Each arm of a small quadcopter has an LED inside that must be seen from below and from the sides. This part brings its light out. Heights are from the upper face of the arm's floor.

- Floor: 0.7 mm thick, with a round hole of 1.54 mm.
- Circuit board: underside at 3.2 mm, with the LED on it, straight above the hole. Keep at least 0.8 mm free under the board.
- A pillar stands 1.5 mm from the hole's centre.
- It goes in from above and must not fall out or be pushed inward past the LED's space.
- Dry indoor use.
- 800,000 a year.

Clear PS carries the light and moulds easily in so small a piece. The lens is a round rod, 1.6 mm across, pressed into the 1.54 mm hole; the 0.06 mm of grip holds it without glue.

Below the floor it stands out 0.9 mm and ends in a dome, so light leaves sideways as well as down. A flush end would show only from below. Above, it rises to 2.3 mm and leaves 0.9 mm for the LED.

A collar, 2.2 mm across and 0.8 mm thick, rests on the floor. It sets the depth when the lens is pressed in, and keeps it from dropping through. Against a push from below, only the grip in the hole holds it; that is to be tested. At 1.1 mm radius it clears the pillar. The gate is on the collar, where its mark stays hidden inside the arm.

CAD program (CadQuery, mm):

```python
"""Lamp lens. The underside of its collar lies on z = 0, on the arm's floor."""

import cadquery as cq

RIM = 17  # top of the lower shell, underside of the flight board
LOWER_WALL = 0.7
KEEL = 13.1
TRAY_FLOOR = KEEL + LOWER_WALL
LAMP_D = 1.6
LAMP_PROUD = 0.9
LAMP_GAP = 0.9
LAMP_COLLAR_D, LAMP_COLLAR_T = 2.2, 0.8


r, tip, top = LAMP_D / 2, LOWER_WALL + LAMP_PROUD, RIM - LAMP_GAP - TRAY_FLOOR
lens = (
    cq.Workplane("XZ")
    .moveTo(0, -tip)
    .lineTo(0.1, -tip)
    .tangentArcPoint((r, -tip + r - 0.1), relative=False)
    .lineTo(r, 0)
    .lineTo(LAMP_COLLAR_D / 2, 0)
    .lineTo(LAMP_COLLAR_D / 2 - 0.02, LAMP_COLLAR_T)
    .lineTo(r, LAMP_COLLAR_T)
    .lineTo(r - 0.1, top)
    .lineTo(0, top)
    .close()
    .revolve(360, (0, 0, 0), (0, 1, 0))
)

result = lens
```
